For the stator of a six-pole motor we need a 45 mm stack of sheets, 1,500 stacks a year.

The rotor is 39 mm across and needs 0.5 mm of air all round. It brings 0.52 mWb a pole, at 200 Hz. Outside, the stack is shrunk into an aluminium bore of 72.00 mm and must stay tight up to 120 °C. If it gets hotter, a 3 mm round pin through the body stops it turning; the pin reaches in to 34.8 mm from the axis.

The winding has nine coils, each over a full pole pitch, with one coil side in a slot. A side is 54 turns of 0.63 mm wire and is drawn in through the slot's mouth. Slot linings are 0.25 mm thick.

Nine coils have 18 sides, so the sheet has 18 slots. At 200 Hz thin sheet keeps the eddy losses down: I stamp 0.5 mm M400-50A, 90 to a stack. That is 135,000 sheets a year, which pays for a progressive die.

The bore is 40 mm. Teeth with parallel 3.6 mm flanks carry the same flux density along their length. The slots reach 30.8 mm from the axis, which leaves a 5.2 mm yoke: 0.26 mWb / (5.2 x 45 mm) = 1.1 T. Each slot has about 52 mm² for 17 mm² of copper, its enamel and the linings. The 2 mm mouth passes the wire.

The outside is 72.09 mm. Aluminium outgrows steel by 0.8 µm per kelvin here, so the fit lasts to about 130 °C. A notch for the pin, 3.1 mm wide and 1.5 mm deep, lies behind a tooth, where the iron is deepest.

The part in build123d (millimetres):

```python
"""Stator lamination."""

from math import cos, radians, tan
from build123d import *

STATOR_SEAT_D = 72
SHEET_T = 0.5
SHRINK_FIT = 0.09  # tight until the housing reaches 130 C; above that the pin stops the stack turning
STATOR_D, STATOR_BORE = STATOR_SEAT_D + SHRINK_FIT, 40
SLOTS, TOOTH_W = 18, 3.6
SLOT_TOP, SLOT_FLOOR, SLOT_MOUTH = 21, 30.8, 2
SLOT_TOP_R, SLOT_FLOOR_R = 0.3, 1.5
PIN_D = 3
PIN_PLAY = 0.1
NOTCH_W, NOTCH_DEPTH = PIN_D + PIN_PLAY, 1.5
SLOT_PITCH = 360 / SLOTS


def slot_half_width(x, inset=0):
    """The teeth have parallel flanks."""
    half_pitch = radians(SLOT_PITCH / 2)
    return x * tan(half_pitch) - (TOOTH_W / 2 + inset) / cos(half_pitch)


def slot_outline(top, inset, top_r):
    """The slot that lies along +x, from x = top to its floor, less a lining."""
    floor = SLOT_FLOOR - inset
    with BuildSketch() as outline:
        Polygon(*[(x, side * slot_half_width(x, inset)) for x, side in ((top, -1), (floor, -1), (floor, 1), (top, 1))], align=None)
        fillet(outline.vertices().group_by(Axis.X)[-1], SLOT_FLOOR_R - inset)
        if top_r:
            fillet(outline.vertices().group_by(Axis.X)[0], top_r)
    return outline.sketch


def stator_notch():
    with BuildSketch() as outline:
        with Locations(Rot(Z=SLOT_PITCH / 2) * Pos(STATOR_D / 2, 0)):
            RectangleRounded(2 * NOTCH_DEPTH, NOTCH_W, SLOT_TOP_R)
    return outline.sketch


slot = slot_outline(SLOT_TOP, 0, SLOT_TOP_R)
with BuildPart() as lamination:
    with BuildSketch():
        Circle(STATOR_D / 2)
        Circle(STATOR_BORE / 2, mode=Mode.SUBTRACT)
        with PolarLocations(0, SLOTS):
            add(slot, mode=Mode.SUBTRACT)
        with PolarLocations(SLOT_TOP, SLOTS):
            Rectangle(4, SLOT_MOUTH, mode=Mode.SUBTRACT)
        # The notch, behind a tooth, takes the housing's pin
        add(stator_notch(), mode=Mode.SUBTRACT)
    extrude(amount=SHEET_T)

result = lamination.part
```
